The post over which a die draws its shells needs a stand on the die's base plate. Sizes are from the post's centre lines, x across the die and y along the feed.

- The post's flat base, x -170 to 205 and y -90 to 90, must lie 100 mm above the deck.
- No screw may pass through the post's forming face. Post and stand are joined on the bench, lowered in by crane, and fixed from above. It must be possible to part them again.
- The draw presses down with 600 kN.
- A blank holder slides down around the stand to 18 mm above the deck. Its window is y ±92 wide from x -172 to 207, and narrows evenly to ±52 at x -212 and x 247.
- Oil everywhere.
- One a year.

The post must be screwed from below, so the stand needs fixings of its own that remain in reach beside it. That gives a block under the post with an ear at each end.

The block is 375 x 180 x 100 mm, the size of the post's base. 600 kN on it gives about 9 MPa, so C45 is ample, milled and left soft. Four M12 screws come up through it, with their heads in counterbores 22 mm deep, and two 12 mm dowels locate the post.

The ears reach to x -210 and x 245 and are 60 mm high. They taper, since ears of the full 180 mm width would run into the corners of the holder's window. Each takes two M12 screws and a 12 mm dowel into the deck.

The block's top has an M12 thread at x 17.5 and y 0, over the centre of mass, for an eye bolt that lifts the stand alone. A thread in each ear, beside the dowel, would be no use. The ring of an M12 eye bolt is 54 mm across and needs 27 mm around the thread to turn, but the block's end would be only 21 mm away. The two threads would also lie 12 mm off the middle line, and slings there would bear only about 17 mm above the centre of mass, so post and stand, about 94 kg together, would hang over 30° askew. So the pair is lifted by collared pins in the post's ends, where it has 16 mm holes on the middle line, 145 mm above the deck and well over the centre of mass at about 84 mm.

Four slots in the top edges, 16 mm wide and 6 mm deep, let a bar pry the post off.

The part in OpenSCAD (millimetres):

```openscad
// Draw riser.

$fn = 96;
eps = 0.01;

// M12 thread
PITCH = 1.75;
CLEAR = 13.5;
BORE = 20;
TAP_DRILL = 10.2;
SMALL_EYE = 12;
SIDES = [1, -1];

function span(x0, x1, y0, y1) = [[x0, y0], [x1, y0], [x1, y1], [x0, y1]];
function corners(xs, y) = [for (x = xs, side = SIDES) [x, side * y]];

RISER_H = 100;
RISER_R = 8;
SHELL_R = 90;
SHELL_LEFT = -170;
SHELL_RIGHT = 205;

DRAW_RISER_LEFT = -210;
DRAW_RISER_RIGHT = 245;
DRAW_RISER_EAR = 50;
DRAW_RISER_FOOT_H = 60;  // two tapered ears leave the holder its corners
DRAW_RISER_SEAT = 42;
DRAW_RISER_SCREWS = corners([-191, 226], 38);
DRAW_RISER_DOWELS = [[-191, -12], [226, -12]];
DRAW_RISER_EYE = [17.5, 0];  // in the block's top, over the centre of mass, to lift the stand alone

DOWEL = 12;
FORM_DOWELS = [[-125, 0], [178, 0]];

// from below, into threads that are cut before hardening
UNDER_SEAT = 78;
UNDER_SCREWS = corners([-140, 175], 45);

PRY_SLOTS = corners([-83, 53], SHELL_R);
PRY_SLOT_SIZE = [16, 30];
PRY_SLOT_DEPTH = 6;
PRY_SLOT_R = 7;

draw_riser_plan = [
    [DRAW_RISER_RIGHT, DRAW_RISER_EAR],
    [SHELL_RIGHT, SHELL_R],
    [SHELL_LEFT, SHELL_R],
    [DRAW_RISER_LEFT, DRAW_RISER_EAR],
    [DRAW_RISER_LEFT, -DRAW_RISER_EAR],
    [SHELL_LEFT, -SHELL_R],
    [SHELL_RIGHT, -SHELL_R],
    [DRAW_RISER_RIGHT, -DRAW_RISER_EAR],
];

// Round holes of that depth, down from z = 0.
module bores(points, d, depth) {
    for (at = points)
        translate([at[0], at[1], -depth])
            cylinder(d = d, h = depth + eps);
}

// Counterbored screw holes and reamed dowel holes through a piece of that height.
module screw_holes(screws, dowels, seat, height) {
    bores(screws, CLEAR, height + eps);
    bores(screws, BORE, height - seat);
    bores(dowels, DOWEL, height + eps);
}

// Threaded two pitches deeper than the screw goes, drilled three pitches deeper again.
module eye_holes(points, size) {
    engaged = 1.5 * size;
    bores(points, size, engaged + 2 * PITCH);
    bores(points, TAP_DRILL, engaged + 5 * PITCH);
}

module outline(points, radius) {
    offset(r = radius) offset(delta = -radius) polygon(points);
}

module pry_slots() {
    for (at = PRY_SLOTS)
        translate([at[0], at[1], RISER_H - PRY_SLOT_DEPTH])
            linear_extrude(PRY_SLOT_DEPTH + eps)
                offset(r = PRY_SLOT_R)
                    square([for (s = PRY_SLOT_SIZE) s - 2 * PRY_SLOT_R], center = true);
}

difference() {
    union() {
        linear_extrude(DRAW_RISER_FOOT_H)
            outline(draw_riser_plan, RISER_R);
        linear_extrude(RISER_H)
            outline(span(SHELL_LEFT, SHELL_RIGHT, -SHELL_R, SHELL_R), RISER_R);
    }
    pry_slots();
    translate([0, 0, DRAW_RISER_FOOT_H]) {
        screw_holes(DRAW_RISER_SCREWS, DRAW_RISER_DOWELS, DRAW_RISER_SEAT, DRAW_RISER_FOOT_H);
    }
    translate([0, 0, RISER_H])
        eye_holes([DRAW_RISER_EYE], SMALL_EYE);
    rotate([180, 0, 0])
        screw_holes(UNDER_SCREWS, FORM_DOWELS, UNDER_SEAT, RISER_H);
}
```
